- Holds the inboard bearing of a drive wheel's shaft in the welded frame of a powered cart.
- Datum: the shaft's axis.
- Bearing: square cast flange, 117 mm across, four M12 bolts on a 92 mm square. Its inner ring is 47 mm in diameter and starts 1.5 mm from the mounting face. The 35 mm shaft runs on through.
- Front neighbour: a steel cross tube with its flat face 80.9 mm ahead of the axis, from 45.5 mm below to 37 mm above it.
- Rear neighbour: a steel cross tube with its face 95.6 mm behind the axis, from 13.7 mm below to 37 mm above it.
- Load: up to 4.7 kN across the shaft, acting 19 mm off the mounting face.
- Indoors, dry. 80 a year.

The plate has to bridge two tubes and give the bearing a flat seat. S235 welds readily to the tubes, and a laser cuts the outline and all five holes in one setting, so the bolt pattern needs no drilling jig.

It is 176.5 mm long, which just fills the gap between the tubes, and 129 mm high, which leaves 6 mm above and below the bearing's flange. The middle hole is 50 mm, wider than the turning 47 mm ring, so no steel faces the ring across its 1.5 mm gap. The bolt holes are 13.5 mm; their play lets the bearing be lined up before the bolts are tightened.

Strength doesn't set the thickness. As a beam between the tubes, cut by its bore, the plate sees 4,700 x 80.9 x 95.6 / 176.5 / 24,900 = 8 MPa. I take 9.53 mm so that it stays flat under the welds and the bolts' clamping, and resists the load's 19 mm offset. The corners have a 10 mm radius.

CAD program (build123d, mm):

```python
"""Inner bearing plate."""

from build123d import *

LEFT, RIGHT = -1, 1
SIDES = (LEFT, RIGHT)
PLATE_10 = 9.53
RAIL_TUBE = (38.1, 82.55, 3.175, 6)
POST_TUBE = (50.8, 50.8, 4.76, 6)
CLEAR = {3: 3.4, 4: 4.5, 5: 5.5, 6: 6.6, 8: 9, 10: 11, 12: 13.5}
POST = POST_TUBE[0]
FRONT_POST, BAY = 510, 591
REAR_POST = FRONT_POST + 2 * BAY
FRAME_REAR = REAR_POST + POST / 2
RAIL_END = 1452
TYRE_D = 285
AXLE_X = 1571
AXLE_Z = TYRE_D / 2
UCF_BOLTS = 92
PLATE_BOTTOM = 78
INNER_PLATE_TOP = 207
SHAFT_HOLE = 50


def corners(width, height):
    return [(u * width / 2, v * height / 2) for u in SIDES for v in SIDES]


def datum(x, y):
    """A sketch plane in the cart's own measures, for a flat piece whose origin lies at x, y."""
    return Plane((-x, -y, 0))


def holes(points, diameter):
    with BuildSketch(mode=Mode.PRIVATE) as pattern:
        with Locations(*points):
            Circle(diameter / 2)
    return pattern.sketch


def outline(points, radius=0):
    with BuildSketch(mode=Mode.PRIVATE) as shape:
        Polygon(*points, align=None)
        if shape.face().normal_at().Z < 0:
            Polygon(*points[::-1], align=None, mode=Mode.REPLACE)
        if radius:
            fillet(shape.vertices(), radius)
    return shape.sketch


def box_outline(x0, x1, y0, y1, radius=2):
    return outline([(x0, y0), (x1, y0), (x1, y1), (x0, y1)], radius)


def bearing_holes():
    """The face of a UCF207 flange bearing."""
    return holes([(AXLE_X + u, AXLE_Z + v) for u, v in corners(UCF_BOLTS, UCF_BOLTS)], CLEAR[12]) + holes([(AXLE_X, AXLE_Z)], SHAFT_HOLE)


with BuildPart() as plate:
    with BuildSketch(datum(AXLE_X, AXLE_Z)):
        add(box_outline(RAIL_END + RAIL_TUBE[0], FRAME_REAR - POST, PLATE_BOTTOM, INNER_PLATE_TOP, 10))
        add(bearing_holes(), mode=Mode.SUBTRACT)
    extrude(amount=PLATE_10)

result = plate.part
```
